This hinged piece of a sewing table's surface turns up to let the head swing through, then carries the head's front edge. 20,000 a year. X is to the right and Y to the rear of the table's centre, Z up from the main board.

- Working surface at Z 18. The bed, 10 mm thick, lies flush with it; its front edge is at Y -69, from X -184 to 184.
- The board is open below from X -155 to 238, behind Y -155.
- The fixed surface ends at a line from (-195, -170) to (-171, -71) on the left and at Y -60 on the right.
- Outer edges, before a 1 mm edge band: Y -170 and X 271, corner radius 14.
- Two hinges at X -129 and 207: pins at Y -174.5, Z 1.5; leaves 38 mm long, reaching 16 mm behind the pin, from Z 3 to 5. Three 3 x 12 screws each, 10 mm behind the pin, 13 mm apart.
- It carries 400 N and stays up by itself.

Flush surfaces settle the thickness at 18 mm. I use veneered plywood, because solid wood could swell and close the gaps to its neighbours, which are 1 mm and narrow to 0.6 mm at the rear of the left edge.

A 10 mm deep rebate along the rear edge leaves a ledge 8 mm thick and 10 mm wide. The bed overlaps it by 8 mm and lies flush. The flap bridges a 393 mm opening; with 400 N in the middle, the full-thickness part sees 400 x 393 / 4 / 5,350 = 7 MPa, which plywood takes easily.

The hinge recesses are 5 mm deep from below, to suit the leaves' upper faces. Pilot holes end 2.5 mm below the top face. With the pins so low and in front, the flap's upper front edge meets the board at 107 degrees. By then its weight hangs in front of the pins, so it stays up without a catch.

Everything is routed: recesses from below, ledge and outline from above. The outer edge is left bare for gluing the band.

CAD program (FreeCAD, mm):

```python
"""Front flap."""

import FreeCAD as App
import Part
from FreeCAD import Vector

PLY = 18
CORNER_R = 15
EDGING = 1
LID_X1 = 272
LID_HALF = 171
LID_GAP = 3
FLAP_X0 = -194
BED_L, BED_D, BED_REAR = 368, 178, 112  # full-size flat-bed sewing head
BED_LIP, BED_SINK = 10, 10  # ledge under the head's front edge
BED_PLAY = 2
BED_GAP = 3
BED_CORNER = 6.5
OPENING_LEFT = -155
FLAP_HINGE = (38, 16, 2, 3.5, 4, [(-13, 10), (0, 10), (13, 10)])
FLAP_HINGE_HALF = 168
BED_X0, BED_FRONT = -BED_L / 2 - BED_PLAY, BED_REAR - BED_GAP - BED_D - BED_PLAY
FLAP_REAR = BED_FRONT + BED_LIP
HINGE_L, HINGE_W, HINGE_T, HINGE_R, HINGE_CORNER, HINGE_HOLES = FLAP_HINGE
FLAP_HINGES = [((FLAP_X0 + LID_X1) / 2 + x, -LID_HALF - HINGE_R) for x in (-FLAP_HINGE_HALF, FLAP_HINGE_HALF)]

CORE_X1 = LID_X1 - EDGING
CORE_HALF = LID_HALF - EDGING
CORE_R = CORNER_R - EDGING
FLAP_OUTLINE = [(FLAP_X0, -CORE_HALF), (CORE_X1, -CORE_HALF), (CORE_X1, FLAP_REAR), (OPENING_LEFT - 13, FLAP_REAR)]
FLAP_LEDGE = (FLAP_X0, -BED_X0, BED_FRONT, BED_FRONT + 3 * BED_LIP, BED_CORNER)
FLAP_RECESSES = [(x - HINGE_L / 2 - 0.2, x + HINGE_L / 2 + 0.2, y - HINGE_R - 4, y + HINGE_W + 0.2, HINGE_CORNER) for x, y in FLAP_HINGES]
FLAP_SCREWS = [(x + a, y + b) for x, y in FLAP_HINGES for a, b in HINGE_HOLES]


def pocket(outline, z, depth):
    x0, x1, y0, y1, r = outline
    box = Part.makeBox(x1 - x0, y1 - y0, depth, Vector(x0, y0, z))
    uprights = [e for e in box.Edges if abs(e.Vertexes[0].Z - e.Vertexes[1].Z) > 0.01]
    return box.makeFillet(r, uprights)


points = [Vector(x, y, 0) for x, y in FLAP_OUTLINE]
flap = Part.Face(Part.makePolygon(points + points[:1])).extrude(Vector(0, 0, PLY))
corner = [
    e for e in flap.Edges
    if all(v.X > CORE_X1 - 0.01 and v.Y < -CORE_HALF + 0.01 for v in e.Vertexes)
]
flap = flap.makeFillet(CORE_R, corner)
flap = flap.cut(pocket(FLAP_LEDGE, PLY - BED_SINK, BED_SINK))
for recess in FLAP_RECESSES:
    flap = flap.cut(pocket(recess, 0, HINGE_T + LID_GAP))

for x, y in FLAP_SCREWS:
    flap = flap.cut(Part.makeCylinder(2 / 2, 15.5, Vector(x, y, 0)))

result = flap.removeSplitter()
Part.show(result)
```
